- Bolts the door of a compass lamp's box. The crew undo it with a screwdriver to change the bulb.
- Datum: the outer face of a brass boss in the box's wall; depths run inward.
- Boss: threaded M5 x 0.8 right through, 7.5 mm long.
- Door's tongue: 1.5 mm plate from depth 10.5 to 12, with a 4.2 mm hole whose centre is 0.35 mm off the boss's axis, towards the door.
- The door's foam gasket pushes outward, so the hole may be a little further off line until the bolt is home.
- As the door swings, the tongue comes back to depth 8.2.
- Load: 18 N sideways from the tongue.
- Rain and salt, a compass nearby, 300 a year.

This is a screw with a plain bolt on its end. The thread is 8 mm long, and beyond it a 3.4 mm pin runs to depth 13, right through the tongue. The pin is slimmer than the thread's core, so it passes through the boss.

Its tip is bevelled by 0.6 mm. The bevel finds the hole while the gasket still holds the door off, and draws the door in as the screw turns.

The 18 N acts about 3.3 mm from the pin's root: 59 N·mm on 3.9 mm³, or 15 MPa. Seven turns bring the tip from 13 back to 7.4, inside the boss and clear of the tongue's whole swing. Some 2 mm of thread is then still in the boss, so the screw need not come out and get lost.

The domed head, 8.5 mm across, has a slot 1 mm wide and 1.5 mm deep. The screw is turned from brass C360 and given a dull grey finish.

The part in CadQuery (millimetres):

```python
"""Catch screw."""

import math

import cadquery as cq

BUSH_M = 5
SLOT_W, SLOT_H = 1, 1.5
CATCH_HEAD = (8.5, 3)
CATCH_L = 13
CATCH_THREAD_L = 8
CATCH_PIN = 3.4


def slotted_screw(head, shank):
    """A screw with a domed, slotted head above z = 0; shank runs from the head to the tip."""
    r, h = head[0] / 2, head[1]
    dome_r = r * 5 / 3  # a dome r / 3 high over the radius r
    a = math.asin(r / dome_r) / 2
    slot = cq.Workplane("XY").box(2 * r + 1, SLOT_W, 2 * SLOT_H).translate((0, 0, h))
    return (
        cq.Workplane("XZ")
        .moveTo(0, h)
        .threePointArc((dome_r * math.sin(a), h - dome_r * (1 - math.cos(a))), (r, h - r / 3))
        .polyline([(r, 0), *shank, (0, shank[-1][1])], includeCurrent=True)
        .close()
        .revolve(360, (0, 0, 0), (0, 1, 0))
        .cut(slot)
    )


def threaded(m, pitch, z0, z1):
    """A threaded length from z0 down to z1, with its relief and its chamfer."""
    root = m / 2 - 0.7 * pitch
    return [(root, z0), (root, z0 - 2 * pitch), (m / 2, z0 - 2 * pitch), (m / 2, z1 + 0.7 * pitch), (root, z1)]


r = CATCH_PIN / 2

result = slotted_screw(
    CATCH_HEAD,
    [
        *threaded(BUSH_M, 0.8, 0, -CATCH_THREAD_L),
        (r, -CATCH_THREAD_L),
        (r, 0.6 - CATCH_L),
        (r - 0.6, -CATCH_L),
    ],
)
```
